- A thumb button that frees the plug of an outdoor car charger; up to 25 N, stroke 4 mm.
- Datum: the button's axis; Z = 0 on the housing's skin, positive outward.
- It slides in a pocket 23.7 × 10.7 at its mouth (Z 3.2), narrowing 0.6° a side to its floor at Z -6.5.
- On the floor lies a steel washer, 10 across and 1 thick. On that stands the return spring: 6.6 across, 10.5 long as fitted, 4.8 N.
- A hole of 5.4 leads through the floor. An O-ring 5 × 1.5 sits there in a recess of 7.4 and must keep rain out.
- Behind the floor, at Z -9.5, a wedge with a 2.4 hole is fixed to the button and stops its return.
- A closed flap lies above, at Z 12.5.
- -30 to 50 °C; 20,000 a year.

The button slides on plastic and rubber for years, so it is moulded in acetal, which runs easily on both.

Its cap is 23 × 10 mm and stands 3.8 mm above the pocket's mouth, clear of the flap. It is hollow, with walls of about 1.4 mm, and the return spring sits inside. The skirt ends 4 mm above the washer and lands on it, which sets the stroke without loading the spring solid.

The stem tapers from 5.2 to just under 5 mm so that it leaves the mould. Where the O-ring rides, this squeezes the 1.5 mm cord by about a fifth at either end of the stroke. The mould parts at the skirt's edge, which keeps a seam off the sealing face.

A cored hole of 1.8 mm, 8 mm deep, takes a small thread-forming screw for the wedge.

The model, in CadQuery:

```python
"""Release button."""

import cadquery as cq

RIB_DRAFT = 0.6
FLANGE_Z = -6.5
FLANGE_BACK = -9.5
RELEASE = (23, 10)
RELEASE_STROKE = 4
RELEASE_STEM = 5
RELEASE_SPRING = (0.55, 6.6, 10.5)
RELEASE_SEAT = FLANGE_Z + 1
COLLAR_H = 7


def make_release_button():
    w, h = RELEASE
    skirt, roof = RELEASE_SEAT + RELEASE_STROKE, RELEASE_SEAT + RELEASE_SPRING[2]
    outline = cq.Sketch().rect(w, h).vertices().fillet(1.5)
    button = (
        cq.Workplane("XY", origin=(0, 0, skirt))
        .placeSketch(outline)
        .extrude(COLLAR_H - skirt, taper=RIB_DRAFT)
        .faces(">Z")
        .edges()
        .fillet(0.6)
    )
    pocket = (
        cq.Workplane("XY", origin=(0, 0, skirt))
        .rect(w - 3, h - 2.7)
        .extrude(roof - skirt, taper=RIB_DRAFT)
    )
    # the stem slides, greased, in an O-ring
    stem = (
        cq.Workplane("XY", origin=(0, 0, roof))
        .workplane(invert=True)
        .circle((RELEASE_STEM + 0.2) / 2)
        .extrude(roof - FLANGE_BACK, taper=0.5)
    )
    # Cored hole for a thread-forming screw.
    pilot = (
        cq.Workplane("XY", origin=(0, 0, FLANGE_BACK))
        .circle(1.8 / 2)
        .extrude(skirt - FLANGE_BACK, taper=0.5)
    )
    return button.cut(pocket).union(stem).cut(pilot)


result = make_release_button()
```
